Lid for the electronics of a small flying toy that is often dropped. It must also keep the motors and circuit board in place. Millimetres; z from the floor, x and y from the centre.

- It sits at z 15.3 on a four-armed shell: arms on the diagonals to radius 31, between hollows of radius 36 centred at x ±53.6 and radius 27 centred at y ±42.1.
- The shell's deck, z 12.4 to 13.4, has holes at radius 22 on the diagonals for 1.4x4 screws from below.
- Motors: 6 round, pressed into the shell's pods, which are 8.1 round and end at z 15.3; radius 33 on the diagonals, tops at z 17.8. Their 3.0 rotor hubs start at z 19.3.
- Board top: z 15.3, on posts at (±11.1,±12). Pegs fill its holes at (11.1,-12) and (-11.1,12).
- A charging plug pushes the board up at (-13.15,-5).
- Central lamp, 5.6 flange, at z 21.7.
- A charging light must show through the -y side.
- Wires leave at x ±17.6.
- A switch knob, top at z 13.3, sticks out through a notch in the shell's wall, 4.4 wide at (17.6,4.7) and open at the top. The lid must close the notch above the knob.
- Each arm has a fence for wires, up to z 15.3, from radius 20 to 23.5 and 1.65 to 2.55 off the arm's middle, toward the x axis.
- A lamp board, 3.4 wide, top at z 15.3, lies across the +x +y arm at radius 27. It reaches 7.2 from the arm's middle toward the x axis, where its tracks are, and 2.7 the other way.
- Lid and shell are chromed, so they must keep 0.4 off the boards' copper.
- 200,000 yearly.

One ABS moulding with 0.9 mm walls does the holding down as well as the covering. A collar over each motor has a 6.2 mm bore that steadies the can, and a rib 0.2 mm above it that keeps it from climbing out. The collar's 4.0 mm hole clears the rotor hub by 0.5 mm all round.

Four 1.6 mm pins press the board onto its posts. The two that meet no peg end in tips 0.25 mm high, which crush as the screws pull down and so take up the board's tolerance in thickness. A rib stands over the charging socket to take the plug's push.

The screw bosses reach down to the deck, so the screws clamp plastic on plastic and do not bend the lid. Everything draws straight except the 1 mm hole for the charging light and its rim, which take one small slide. Low arches at both ends let the wires out.

CAD program (build123d, mm):

```python
"""Body cover."""

import math
from build123d import *

WALL = 1.0
DRAFT = 1.0
PLAY = 0.2  # all round a soldered part where it passes a moulded wall
BODY_SEAM_Z = 15.3  # the cover stands on the shell here
ROTOR_R = 33.0
ROTOR_ANGLES = (45, 135, 225, 315)
MOTOR_L = 15.0
MOTOR_Z = 2.8
SCREW_L = 4.0
BOSS_D = 3.0
PILOT_D = 1.1
TIP_ROOM = 0.5
LEAD_IN = 0.2
WAIST_X, WAIST_Y, FLANK_X_R, FLANK_Y_R, ARM_END_R = 17.6, 15.1, 36.0, 27.0, 31.0
DECK_Z = 12.4
DECK_TOP_Z = 13.4
ARM_SCREW_R = 22.0
FENCE_OFF = 1.65
FENCE_T = 0.9
POD_D = 8.1
COVER_WALL, COVER_TOP_Z, COVER_TOP_R, COVER_EDGE_R = 0.9, 19.9, 260.0, 1.7
SAUCER_R, SAUCER_TOP_Z, SAUCER_SPHERE_R = 13.0, 21.9, 38.0
BEAD_RS, BEAD_D = (6.2, 9.8), 0.7
COLLAR_D, COLLAR_HOLE, COLLAR_TOP_Z = POD_D, 4.0, 19.8
COLLAR_BORE, MOTOR_END_PLAY = 6.2, 0.2  # the collar steadies the can's top; the shell's pod holds its foot
WIRE_ARCH_W, WIRE_ARCH_H = 3.6, 1.2
SOCKET_RIB_L, SOCKET_ARCH_W, RUN_OUT_L, RUN_OUT_ZS = 7.5, 2.4, 5.0, (16.8, 20.4)
CLAMP_PIN_D, COPPER_GAP = 1.6, 0.4  # the shells are metallised, so the boards' copper keeps this far from them
CRUSH_TIP_D, CRUSH_TIP_H = 0.5, 0.25  # as moulded; the board flattens these tips when the cover is screwed down
PEEP_Z, PEEP_W, PEEP_H, PEEP_D = 17.2, 1.9, 2.6, 1.0
BOARD_T = 0.8
BOARD_Z = BODY_SEAM_Z - BOARD_T
POST_X = 11.1
POST_Y = 12.0
POST_W = 1.3
POSTS = [(sx * POST_X, sy * POST_Y) for sx in (1, -1) for sy in (1, -1)]
BOARD_PEGS = [(x, y) for x, y in POSTS if x * y < 0]
LAMP_FLANGE_D = 5.6
BAY_X, BAY_Y = 13.15, 5.0  # the charging socket is this far from the centre, toward -x and -y
SWITCH_AT = (12.7, 4.7)
SWITCH_H = 4.4
KNOB_W = 1.6
KNOB_H = 2.0
SWITCH_THROW = 2.0
KNOB_Z = BOARD_Z - SWITCH_H / 2
KNOB_NOTCH_W = KNOB_W + SWITCH_THROW + 4 * PLAY
USB_AT = (-BAY_X, -BAY_Y)
LAMP_BOARD_R = 27.0
LAMP_BOARD_W = 3.4
LAMP_BOARD_OUT = 7.2
CORNERS = ((1, 1), (-1, 1), (-1, -1), (1, -1))  # toward rotors 1 to 4
UP = (Align.CENTER, Align.CENTER, Align.MIN)
DOWN = (Align.CENTER, Align.CENTER, Align.MAX)
OUTWARD = (Align.MIN, Align.CENTER)


def polar(radius, angle, z=0.0):
    return (radius * math.cos(math.radians(angle)), radius * math.sin(math.radians(angle)), z)


def around(radius, angles, z=0.0):
    """Places on a circle, each with its x pointing outward."""
    return [Location(polar(radius, a, z), a) for a in angles]


def turned(points):
    """A half section (radius, height), ready to be revolved about z."""
    with BuildSketch(Plane.XZ, mode=Mode.PRIVATE) as section:
        Polygon(*points, align=None)
    return section.sketch


def pilot_hole(clamped):
    """A blind pilot hole with its lead-in, rising from z = 0, for a screw that clamps that thickness."""
    with BuildPart(mode=Mode.PRIVATE) as hole:
        r, depth = PILOT_D / 2, SCREW_L - clamped + TIP_ROOM
        revolve(turned([(0, 0), (r + LEAD_IN, 0), (r + 0.02, LEAD_IN), (r - 0.02, depth), (0, depth)]), Axis.Z)
    return hole.part


def arm_sides(radius, z):
    """A place on each arm with its x pointing outward, and the sign of its y toward the x axis."""
    return [(place, -sx * sy) for place, (sx, sy) in zip(around(radius, ROTOR_ANGLES, z), CORNERS)]


def star(inset, z):
    """The body from above: four arms between hollow flanks."""
    with BuildSketch(Plane.XY.offset(z), mode=Mode.PRIVATE) as plan:
        Circle(ARM_END_R + inset / 2)
        with PolarLocations(WAIST_X + FLANK_X_R, 2):
            Circle(FLANK_X_R + inset, mode=Mode.SUBTRACT)
        with PolarLocations(WAIST_Y + FLANK_Y_R, 2, 90):
            Circle(FLANK_Y_R + inset, mode=Mode.SUBTRACT)
    return plan.sketch


def lamp_board_place(z):
    """The outer end of the status lamp's board, which lies across arm 1."""
    return Rot(0, 0, ROTOR_ANGLES[0]) * Pos(LAMP_BOARD_R, -LAMP_BOARD_OUT, z)


def cover_body(inset):
    """The cover's star with its rounded edge and the saucer on top; inset by a wall, the room under it."""
    with BuildPart(mode=Mode.PRIVATE) as saucer:
        with Locations((0, 0, SAUCER_TOP_Z - SAUCER_SPHERE_R)):
            Sphere(SAUCER_SPHERE_R - inset, rotation=(90, 0, 0))
        with Locations((0, 0, BODY_SEAM_Z)):
            Cylinder(SAUCER_R + 0.3, 8, align=UP, mode=Mode.INTERSECT)
    with BuildPart(mode=Mode.PRIVATE) as part:
        extrude(star(inset, BODY_SEAM_Z), amount=6, taper=DRAFT)
        with Locations((0, 0, COVER_TOP_Z - COVER_TOP_R)):
            Sphere(COVER_TOP_R - inset, rotation=(90, 0, 0), mode=Mode.INTERSECT)
        top = part.faces().filter_by(GeomType.SPHERE)[0]
        fillet(top.outer_wire().edges().filter_by(lambda e: e.length > 10 or math.hypot(e.center().X, e.center().Y) < ARM_END_R - 1), COVER_EDGE_R - inset)
        add(saucer.part)
    return part.part


def peephole():
    """The hole that the charging lamp shines through; a slide forms it."""
    with BuildPart(mode=Mode.PRIVATE) as part:
        with Locations(Plane.XZ.offset(WAIST_Y - WALL - 0.4) * Pos(0, PEEP_Z + 0.3)):
            Cone(PEEP_D / 2, PEEP_D / 2 + 0.05, 2, align=UP)
    return part.part


def collar_bore():
    """The room for a motor's top, from the seam up; a rib across it keeps the can down."""
    with BuildPart(mode=Mode.PRIVATE) as part:
        Cone(COLLAR_BORE / 2 + 0.04, COLLAR_BORE / 2, COLLAR_TOP_Z - COVER_WALL - BODY_SEAM_Z, align=UP)
        with Locations((0, 0, MOTOR_Z + MOTOR_L + MOTOR_END_PLAY - BODY_SEAM_Z)):
            Box(COVER_WALL, COLLAR_D, 2, align=UP, mode=Mode.SUBTRACT)
    return part.part


def cover_notches():
    """Arches for the wires that leave at both ends, and a relief over the lamp board's tracks."""
    with BuildPart(mode=Mode.PRIVATE) as part:
        with BuildSketch(Plane.YZ.offset(WAIST_X - 2), Plane.YZ.offset(-WAIST_X - 1)):
            with Locations((0, BODY_SEAM_Z)):
                RectangleRounded(WIRE_ARCH_W, 2 * WIRE_ARCH_H, WIRE_ARCH_H - 0.1)
        extrude(amount=3)
        with Locations(lamp_board_place(BODY_SEAM_Z)):
            Box(LAMP_BOARD_W, LAMP_BOARD_OUT, 2 * COPPER_GAP, align=(Align.CENTER, Align.MIN, Align.CENTER))
    return part.part


with BuildPart() as cover:
    add(cover_body(0))
    with BuildSketch(Plane.XZ):
        for r in BEAD_RS:
            with Locations((r, SAUCER_TOP_Z - SAUCER_SPHERE_R + math.sqrt(SAUCER_SPHERE_R**2 - r**2) - 0.15)):
                Circle(BEAD_D / 2)
    revolve(axis=Axis.Z)
    # collars over the motors
    with BuildPart(mode=Mode.PRIVATE) as collar:
        Cone(COLLAR_D / 2, COLLAR_D / 2 - 0.05, COLLAR_TOP_Z - BODY_SEAM_Z, align=UP)
        fillet(collar.edges().sort_by(Axis.Z)[-1], 0.7)
    with Locations(*around(ROTOR_R, ROTOR_ANGLES, BODY_SEAM_Z)):
        add(collar.part)
    with BuildSketch(Plane.XZ.offset(WAIST_Y - 0.6)):
        with Locations((0, PEEP_Z)):
            SlotOverall(PEEP_H, PEEP_W, rotation=90)
    extrude(amount=0.8)
    add([cover_body(COVER_WALL), peephole()], mode=Mode.SUBTRACT)
    with Locations(*around(ROTOR_R, ROTOR_ANGLES, BODY_SEAM_Z)):
        add(collar_bore(), mode=Mode.SUBTRACT)
        Cylinder(COLLAR_HOLE / 2, 6, align=UP, mode=Mode.SUBTRACT)
    with Locations((0, 0, BODY_SEAM_Z)):
        Cylinder(LAMP_FLANGE_D / 2 + PLAY, 8, align=UP, mode=Mode.SUBTRACT)
    add(cover_notches(), mode=Mode.SUBTRACT)
    # a tongue closes the shell's notch above the switch's knob
    with BuildSketch(Plane.XY.offset(BODY_SEAM_Z)):
        add(star(0, 0))
        add(star(COVER_WALL, 0), mode=Mode.SUBTRACT)
        with Locations((WAIST_X, SWITCH_AT[1])):
            Rectangle(3, KNOB_NOTCH_W - 0.3, mode=Mode.INTERSECT)
    extrude(amount=KNOB_Z + KNOB_H / 2 + 0.3 - BODY_SEAM_Z)
    # screw bosses, which reach down to the deck
    with Locations(*around(ARM_SCREW_R, ROTOR_ANGLES, DECK_TOP_Z)):
        Cone(BOSS_D / 2, BOSS_D / 2 + 0.08, 5.2, align=UP)
    # pins that clamp the board on its posts; the two that meet no peg end in a crush tip, which takes up the board's tolerance
    with Locations(*[(x, y, BODY_SEAM_Z) for x, y in POSTS]):
        Cone(CLAMP_PIN_D / 2, CLAMP_PIN_D / 2 + 0.06, 3.5, align=UP)
    with Locations(*[(*post, BODY_SEAM_Z) for post in POSTS if post not in BOARD_PEGS]):
        Cone(0, CRUSH_TIP_D / 2, CRUSH_TIP_H, align=DOWN)
    with BuildPart(mode=Mode.PRIVATE) as ribs:
        # one rib takes the charging plug's push, and others tie the bosses to the wall
        end = POST_W / 2 - POST_X
        with BuildSketch(Plane.XY.offset(BODY_SEAM_Z)):
            with Locations((end - SOCKET_RIB_L, USB_AT[1])):
                Rectangle(SOCKET_RIB_L + RUN_OUT_L - 0.1, COVER_WALL, align=OUTWARD)
            with Locations(*[place * Pos(0, -side * (BOSS_D - 0.5)) for place, side in arm_sides(ARM_SCREW_R, 0)]):
                Rectangle(COVER_WALL, BOSS_D - 0.5)
        extrude(amount=6, taper=-DRAFT / 2)
        add(cover_body(COVER_WALL / 2), mode=Mode.INTERSECT)
        # the first arches over the socket's solder joints, and runs out into the saucer above the board's parts
        with BuildSketch(Plane.XZ.offset(-USB_AT[1])):
            Polygon((end, BODY_SEAM_Z), (end + RUN_OUT_L, BODY_SEAM_Z), (end + RUN_OUT_L, RUN_OUT_ZS[1]), (end + 0.05, RUN_OUT_ZS[0]), align=None)
        extrude(amount=COVER_WALL, both=True, mode=Mode.SUBTRACT)
        with Locations((*USB_AT, BODY_SEAM_Z)):
            Cylinder(SOCKET_ARCH_W / 2, 2 * COVER_WALL, rotation=(90, 0, 0), mode=Mode.SUBTRACT)
    add(ribs.part)
    # the ties run on down as keys, which land on the fences if the cover is turned a quarter
    with Locations(*[place * Pos(0, -side * (FENCE_OFF + 0.2)) for place, side in arm_sides(ARM_SCREW_R, BODY_SEAM_Z)]):
        Box(COVER_WALL, FENCE_T + 0.5, BODY_SEAM_Z - DECK_TOP_Z - 0.3, align=DOWN)
    with Locations(*around(ARM_SCREW_R, ROTOR_ANGLES, DECK_TOP_Z)):
        add(pilot_hole(DECK_TOP_Z - DECK_Z), mode=Mode.SUBTRACT)

result = cover.part
```
